Needed: the crank that makes a hand-lever hub pull the rod of the lower switch in a 12 kV panel.

Measure from the hub's axis and its right side face, with the switch closed. The hub is 140 mm across. A steel spigot, 40 mm in diameter, stands 11.8 mm out of that face, and the crank must become one piece with it. A fixed cheek follows 12 mm from the face. Two more parts cross the gap between hub and cheek. A 12 mm pin, parallel to the axis, stands 20° forward of straight above it and slides between 52 and 38 mm from it. A fixed bar begins 71 mm above the axis and reaches 16 mm behind it.

The rod's 10 mm pin lies 100 mm from the axis, 25° below horizontal toward the rear. Its clevis has a slot 8.4 mm wide and 64 mm deep, centred 4 mm from the hub's face. The hub turns 90°, lifting the pin.

With 250 N on a 500 mm lever the hub receives 125 N m. The rod's line passes 55 mm from the axis at the start, so it pulls with 125 / 0.055 = 2.3 kN.

Indoor use, 400 a year.

The clevis settles the thickness: 8 mm plate has 0.2 mm on each side in the slot. Placed against the hub's face, it also leaves 3.8 mm of spigot standing out, enough for a weld all round that stays short of the cheek.

The crank is laser-cut from S355, which welds well to the steel spigot. Round the 40.2 mm bore lies a ring 58 mm across, so 8.9 mm of steel backs the weld. The torque puts 125 / 0.020 = 6.3 kN round a seam of 126 mm, or 50 N per millimetre.

The arm narrows toward an eye 24 mm across. Where it leaves the ring it is 32.6 mm wide and 71 mm from the pin. The force square to the arm is 125 / 0.1 = 1.25 kN, which bends it with about 63 MPa. The ring clears the sliding pin by 38 - 6 - 29 = 3 mm, and the fully raised arm clears the bar by 1.7 mm, so neither may grow much.

The eye is reamed to 10 mm, as play there would be lost from the blades' travel. The crank is chrome plated together with its hub.

The model, in build123d:

```python
"""Lower hub crank."""

from math import acos, atan2, cos, degrees, dist, radians, sin
from build123d import *

HUB_SPIGOT_D = 40
CRANK_R = 100
CRANK_THICK = 8
DISC_R = 29
HUB_CRANK_ANGLE = (-90, -25)  # upper and lower switch, closed


def polar(centre, radius, angle):
    return centre[0] + radius * cos(radians(angle)), centre[1] + radius * sin(radians(angle))


def heading(a, b):
    return degrees(atan2(b[1] - a[1], b[0] - a[0]))


O = (0, 0)
CUT = Mode.SUBTRACT
THROUGH = 2500


def boss(d, start, end, along="z", at=(O,), mode=Mode.ADD):
    """Cylinders along an axis; at holds the other two coordinates of each, in the order x, y, z."""
    low = min(start, end)
    planes = [{"x": Plane((low, u, v), z_dir=(1, 0, 0)), "y": Plane((u, low, v), z_dir=(0, 1, 0)), "z": Plane((u, v, low))}[along] for u, v in at]
    add([Solid.make_cylinder(d / 2, abs(end - start), plane) for plane in planes], mode=mode)


def holes(d, at=(O,), along="z", start=-THROUGH, end=THROUGH):
    boss(d, start, end, along, at, CUT)


def prism(sketch, start, end, along="z", mode=Mode.ADD):
    """Extrudes a sketch, whose two coordinates are the other two in the order x, y, z."""
    plane, way = {"x": (Plane.YZ.offset(start), (1, 0, 0)), "y": (Plane.XZ.offset(-start), (0, 1, 0)), "z": (Plane.XY.offset(start), (0, 0, 1))}[along]
    extrude(sketch.moved(plane.location), amount=end - start, dir=way, mode=mode)


def lever(*eyes):
    """Round eyes (centre, radius), each joined to the next by straight flanks."""
    with BuildSketch() as sketch:
        for (a, ra), (b, rb) in zip(eyes, eyes[1:]):
            way, flank = heading(a, b), degrees(acos((ra - rb) / dist(a, b)))
            with BuildLine():
                Line(polar(a, ra, way - flank), polar(b, rb, way - flank))
                ThreePointArc(polar(b, rb, way - flank), polar(b, rb, way), polar(b, rb, way + flank))
                Line(polar(b, rb, way + flank), polar(a, ra, way + flank))
                ThreePointArc(polar(a, ra, way + flank), polar(a, ra, way + 180), polar(a, ra, way - flank))
            make_face()
    return sketch.sketch


angle = HUB_CRANK_ANGLE[1]

with BuildPart() as part:
    boss(2 * DISC_R, 0, CRANK_THICK, "x")
    prism(lever((O, 18), (polar(O, CRANK_R, angle), 12)), 0, CRANK_THICK, "x")
    holes(HUB_SPIGOT_D + 0.2, along="x")
    holes(10, [polar(O, CRANK_R, angle)], "x")

result = part.part
```
